A pressure washer's power cord is looped by hand and hung at the side of the handle. Design the hook. Datum: the flat seat that it is screwed to; z outwards, y up, in mm.

- Cord: 10.7 m long, 9.5 thick, 1.1 kg with its plug. A loop takes about 0.76 m.
- The loops must not slide off when the machine is tipped or rolled over gravel.
- Seat: a ring 30.5 in diameter stands 5 high, with a post 13 in diameter and 5.5 high in its middle. A key, 6 wide and 3.6 high, lies 14.4 to 18.8 above the axis.
- Fixing: one M6 x 30 screw on the axis, with an 18 mm washer, into a nut that starts 6 behind the seat.
- To keep the machine narrow, nothing may reach beyond z = 100.
- Outdoors, in sun and rain.
- Yearly need: 100,000.

The cord makes 10.7 / 0.76 = 14 loops. Seven side by side take 7 x 9.5 = 66.5 mm, so I use a 76 mm long barrel, which leaves 9.5 mm of slack for winding by hand, and two layers. The whole hook is 85 mm long.

It is one moulding of UV-stabilised PP, as plain PP turns brittle in the sun. The barrel is about 36 mm across, so the cord isn't bent sharply. It is hollow from the outer end, with walls just under 3 mm, and the screw goes in through this bore. A 3.5 mm floor takes the screw's clamping force against the seat's post. Recess and slot behind it fit the ring and key, so the hook can't turn.

At the outer end a flat finger rises about 75 mm above the barrel. Two layers of cord are only 19 mm high, so loops that bounce stay behind it. The finger is 9 mm thick but pocketed from the cord's side, with 2.2 mm ribs, which makes it stiff without a thick section.

CAD program (FreeCAD, mm):

```python
"""Cord hook. A barrel with a ribbed finger; z = 0 bears on the seat."""

from math import atan2, degrees, radians, tan
import FreeCAD as App
import Part
from FreeCAD import Vector

WALL = 2.5  # of the rim round the finger's pockets, at its thin edge
BARREL_D = 36
BARREL_L = 76
FINGER_L = 82

Z = Vector(0, 0, 1)


def rectangle(w, h, x=0, y=0):
    return [(x - w / 2, y - h / 2), (x + w / 2, y - h / 2), (x + w / 2, y + h / 2), (x - w / 2, y + h / 2)]


def inward(outline, d):
    """The corners of a counterclockwise polygon, moved in by d, each with the outward normals of its two sides."""
    points = [Vector(x, y, 0) for x, y in outline]
    normals = [(b - a).cross(Z).normalize() for a, b in zip(points, points[1:] + points[:1])]
    return [
        (p - (m + n) * (d / (1 + m.dot(n))), m, n)
        for p, m, n in zip(points, normals[-1:] + normals[:-1], normals)
    ]


def frustum(base, top, height):
    """A solid with flat sides between two polygons, the first at z = 0 and the second at the height."""
    top = [p + Z * height for p in top]
    loops = [base, top]
    for i in range(len(base)):
        loops.append([base[i - 1], base[i], top[i], top[i - 1]])
    faces = [Part.Face(Part.makePolygon(loop + loop[:1])) for loop in loops]
    return Part.makeSolid(Part.makeShell(faces))


def drafted(outline, z0, z1, corner=0, lean=1, inset=0):
    """A polygon with round corners, extruded from z0 to z1 with its sides leaning in; inset gives the room inside a wall."""
    height = abs(z1 - z0) - inset
    draft = height * tan(radians(lean))
    if corner:
        # in to the centres of the corners, then out again with round corners
        centres = inward(outline, corner)
        r0 = corner - inset
        r1 = r0 - draft
        base = [p for c, m, n in centres for p in (c + m * r0, c, c + n * r0)]
        top = [p for c, m, n in centres for p in (c + m * r1, c, c + n * r1)]
        rounds = []
        for c, m, n in centres:
            cone = Part.makeCone(r0, r1, height, Vector(0, 0, 0), Z, degrees(m.getAngle(n)))
            cone.rotate(Vector(0, 0, 0), Z, degrees(atan2(m.y, m.x)))
            cone.translate(c)
            rounds.append(cone)
        part = frustum(base, top, height).multiFuse(rounds).removeSplitter()
    else:
        base = [p for p, m, n in inward(outline, 0)]
        top = [p for p, m, n in inward(outline, draft)]
        part = frustum(base, top, height)
    if z1 < z0:
        part = part.mirror(Vector(0, 0, 0), Z)
    part.translate(Vector(0, 0, z0))
    return part


def post(d, z0, z1, lean):
    """A round boss or hole of diameter d at z0, which narrows by its draft toward z1."""
    height = abs(z1 - z0)
    return Part.makeCone(
        d / 2, d / 2 - height * tan(radians(lean)), height, Vector(0, 0, z0), Vector(0, 0, z1 - z0)
    )


r = BARREL_D / 2
finger = [(-r + 3, 0), (r - 3, 0), (r - 5, FINGER_L + 12), (5 - r, FINGER_L + 12)]

pockets = drafted(finger, BARREL_L, BARREL_L + 9, corner=12, lean=2, inset=WALL + 0.3)
for rib in (rectangle(2.2, 200), *[rectangle(40, 2.2, 0, y) for y in range(38, FINGER_L, 20)]):
    pockets = pockets.cut(drafted(rib, BARREL_L + 9, BARREL_L, lean=2))

hook = (
    drafted(finger, BARREL_L + 9, BARREL_L, corner=12, lean=2)
    .cut(pockets)
    .fuse(post(BARREL_D + 1.6, BARREL_L + 9, 0, lean=0.6))
    .cut(post(BARREL_D - 4, BARREL_L + 10, 9, lean=0.6))
    .cut(post(31, -1, 5.5, lean=1))
    .cut(Part.makeCylinder(6.6 / 2, 30))
    .cut(drafted(rectangle(6.3, 10, 0, 17), 0, 4))
    .removeSplitter()
)

result = hook
Part.show(result)
```
